- Job: the outer left wall of an outdoor patrol robot, closing the hull and letting warm air out above the wheels.
- Datum: ground, midway between the wheels; x forward, y left. Wall outside at y 125; above z 115 it follows a flank leaning in by 40 degrees.
- Floor tub: underside at z 40, outer face at y 123.5, M4 threads at x ±48, z 53.
- Drives at x ±125, z 68: 20 mm pilot, four M4 on a 39 mm circle at 45 degrees, 48 mm clamping flange. Two 9.4 mm screw heads stand on the tub 17 mm either side, 25 above each axle.
- Nose: M4 at x 179, z 81.5, and on the flank at x 199 and 228, 103 and 51 mm up its slope from z 115. Its face stands at x 249, z 162 to 195.5, with a 27 degree brow and a 35 degree undercut chin; its roof deck lies at z 207.
- Tail: outer face at x -174; M4 at x -162, z 58 and 98, and 35 mm up the flank. The flank threads lie several bends away and may be 0.7 mm off.
- Behind x 33, a cover hangs over the flank: stay below z 150.
- Power button: 19 mm, at x -10, z 99.
- Rain may enter the vents: inside, a hood covers the computer, a guard walls in the drive board, and the floor has drain holes.
- 100 a year.

One bend is enough: an upright wall and a flank, joined by a 40 degree fold at z 115 that also stiffens the long sheet. I use 1.52 mm 5052, laser-cut and powder-coated black.

The flank rises to z 204 beside the nose but stops at z 147 behind x 33, under the overhanging cover. The front edges stop 1.5 mm behind the nose's faces, so the nose stands slightly proud.

Holes follow what each screw has to do. Tub and drive screws get 4.5 mm. The flank screws and the nose's wall screw get 6 mm, because the bends in the neighbours add up. Holes of 11 mm clear the drive plates' screw heads, so the panel lies flat on the tub and the drive flange can clamp it.

A slanted slot, 57 mm long and 15.5 high, vents the hull above each wheel. The button's hole is 19.4 mm before coating.

CAD program (FreeCAD, mm):

```python
"""Left side panel."""

from math import cos, radians, sin, tan

import FreeCAD as App
import Part
from FreeCAD import Vector

ENDS = (1, -1)
SHEET_T, BACK_T = 1.52, 1.9  # stock gauges: of the hull, and of the rear cover, which bears the load; each bends to an inner radius of its thickness
CORNER_R = 2
M4_CLEAR = 4.5
M4_LOOSE = 6  # under a flanged head, where several bends lie between one screw and the next
HULL_SCREW_HEAD = 9.4
PANEL_PLAY = 0.4  # round a button or socket, before the hole is coated
WHEELBASE = 250
TYRE_D = 136
AXLE_Z = TYRE_D / 2
BELLY_Z, WALL_Y, KNEE_Z, FLANK_LEAN = 40, 125, 115, 40
FLANK_TOP_Z, OPENING_X, SILL_Z, HULL_REAR_X = 204, 33, 147, -181
NOSE_X = 249
FACE_LOW_Z = 162
FACE_TOP_Z = 195.5
BROW_ANGLE = 27
CHIN_ANGLE = 35
NOSE_PROUD = 1.5  # the nose stands ahead of the side panels' edges
SKIRT_Z = BELLY_Z + 1
SLOT_X, SLOT_L, SLOT_UP, SLOT_W, SLOT_SKEW = (87, -165), 57, 10.5, 15.5, 7.5  # "up" is measured along the flank from the knee
NOSE_FLANK_SCREWS, NOSE_WALL_SCREW = ((199, 103), (228, 51)), (179, 81.5)
WAIST_SCREW_X, WAIST_SCREW_Z = 48, 53
TAIL_SCREW_X, TAIL_SCREW_Z = -162, (58, 98)
STAY_SCREW_UP = 35
COVER_REAR_X = -176
TAIL_X = COVER_REAR_X + BACK_T
PLATE_SCREW_X = 17
PLATE_SCREW_UP = 25
FLANGE_PCD = 39
WALL_HOLE = 21.5
FLANGE_HOLES = [(FLANGE_PCD / 2 * cos(radians(a)), FLANGE_PCD / 2 * sin(radians(a))) for a in range(45, 360, 90)]
PLATE_HOLES = [(x * PLATE_SCREW_X, PLATE_SCREW_UP) for x in ENDS]
POWER_X = -10
POWER_Z = 99
POWER_D = 19

lean = radians(FLANK_LEAN)
WALL_OUT = Vector(0, 1, 0)
FLANK_OUT = Vector(0, cos(lean), sin(lean))


def on_wall(x, z):
    return Vector(x, WALL_Y, z)


def on_flank(x, up):
    return Vector(x, WALL_Y - up * sin(lean), KNEE_Z + up * cos(lean))


def flank_point(x, z):
    return Vector(x, WALL_Y - (z - KNEE_Z) * tan(lean), z)


def chin_x(z, inset=0):
    return NOSE_X - (FACE_LOW_Z - z) * tan(radians(CHIN_ANGLE)) - inset / cos(radians(CHIN_ANGLE))


def plate_screws(holes):
    return [on_wall(end * WHEELBASE / 2 + x, AXLE_Z + z) for end in ENDS for x, z in holes]


def outline(points, r, sharp=0):
    """A flat face with rounded corners, but for the first few, which stay sharp."""
    corners = [(p,) for p in points[:sharp]]
    for i in range(sharp, len(points)):
        p = points[i]
        u = (points[i - 1] - p).normalize()
        v = (points[(i + 1) % len(points)] - p).normalize()
        half = u.getAngle(v) / 2
        middle = p + (u + v).normalize() * (r / sin(half) - r)
        corners.append((p + u * (r / tan(half)), middle, p + v * (r / tan(half))))
    edges = []
    for i, corner in enumerate(corners):
        edges.append(Part.makeLine(corners[i - 1][-1], corner[0]))
        if len(corner) == 3:
            edges.append(Part.Arc(*corner).toShape())
    return Part.Face(Part.Wire(edges))


def pierce(spots, out, d, reach=2 * SHEET_T + 0.5):
    """Holes through the sheet that lies at these places or just behind them."""
    return [Part.makeCylinder(d / 2, reach, spot, out * -1) for spot in spots]


def drive_openings():
    """The holes for a bearing housing's pilot and screws"""
    return pierce(plate_screws([(0, 0)]), WALL_OUT, WALL_HOLE) + pierce(plate_screws(FLANGE_HOLES), WALL_OUT, M4_CLEAR)


# The bend at the knee, and where the flats beside it begin
bend_r = 2 * SHEET_T
setback = bend_r * tan(lean / 2)
bend_z = KNEE_Z - setback
bend_x = chin_x(bend_z, NOSE_PROUD)

face_x = NOSE_X - NOSE_PROUD
brow_x = face_x - (FLANK_TOP_Z - FACE_TOP_Z + 1) / tan(radians(BROW_ANGLE))
wall = [(HULL_REAR_X, bend_z), (bend_x, bend_z), (chin_x(SKIRT_Z, NOSE_PROUD), SKIRT_Z), (TAIL_X, SKIRT_Z), (HULL_REAR_X, WAIST_SCREW_Z)]
flank = [(face_x, FACE_LOW_Z), (face_x, FACE_TOP_Z - 1), (brow_x, FLANK_TOP_Z), (OPENING_X, FLANK_TOP_Z), (OPENING_X, SILL_Z), (HULL_REAR_X, SILL_Z)]

wall_sheet = outline([on_wall(x, z) for x, z in wall], CORNER_R, sharp=2).extrude(WALL_OUT * -SHEET_T)
flank_corners = [on_flank(HULL_REAR_X, setback), on_flank(bend_x, setback)] + [flank_point(x, z) for x, z in flank]
flank_sheet = outline(flank_corners, CORNER_R, sharp=2).extrude(FLANK_OUT * -SHEET_T)

a, b = on_wall(HULL_REAR_X, bend_z), on_wall(bend_x, bend_z)
down = WALL_OUT * -SHEET_T
section = Part.Face(Part.makePolygon([a, b, b + down, a + down, a]))
bend = section.revolve(Vector(0, WALL_Y - bend_r, bend_z), Vector(1, 0, 0), FLANK_LEAN)

panel = wall_sheet.fuse([bend, flank_sheet]).removeSplitter()

cuts = []
for slot_x in SLOT_X:
    corners = [(0, 0), (SLOT_L, 0), (SLOT_L + SLOT_SKEW, SLOT_W), (SLOT_SKEW, SLOT_W)]
    slot = outline([on_flank(slot_x + x, SLOT_UP + up) for x, up in corners], 1)
    cuts.append(slot.extrude(FLANK_OUT * (-2 * SHEET_T)))

waist_screws = [on_wall(end * WAIST_SCREW_X, WAIST_SCREW_Z) for end in ENDS]
tail_screws = [on_wall(TAIL_SCREW_X, z) for z in TAIL_SCREW_Z]
cuts += pierce(waist_screws + tail_screws, WALL_OUT, M4_CLEAR)
cuts += pierce([on_wall(*NOSE_WALL_SCREW)], WALL_OUT, M4_LOOSE)
cuts += pierce([on_flank(x, up) for x, up in NOSE_FLANK_SCREWS] + [on_flank(TAIL_SCREW_X, STAY_SCREW_UP)], FLANK_OUT, M4_LOOSE)
cuts += drive_openings()
cuts += pierce(plate_screws(PLATE_HOLES), WALL_OUT, HULL_SCREW_HEAD + 1.6)
cuts += pierce([on_wall(POWER_X, POWER_Z)], WALL_OUT, POWER_D + PANEL_PLAY)

result = panel.cut(cuts)
Part.show(result)
```
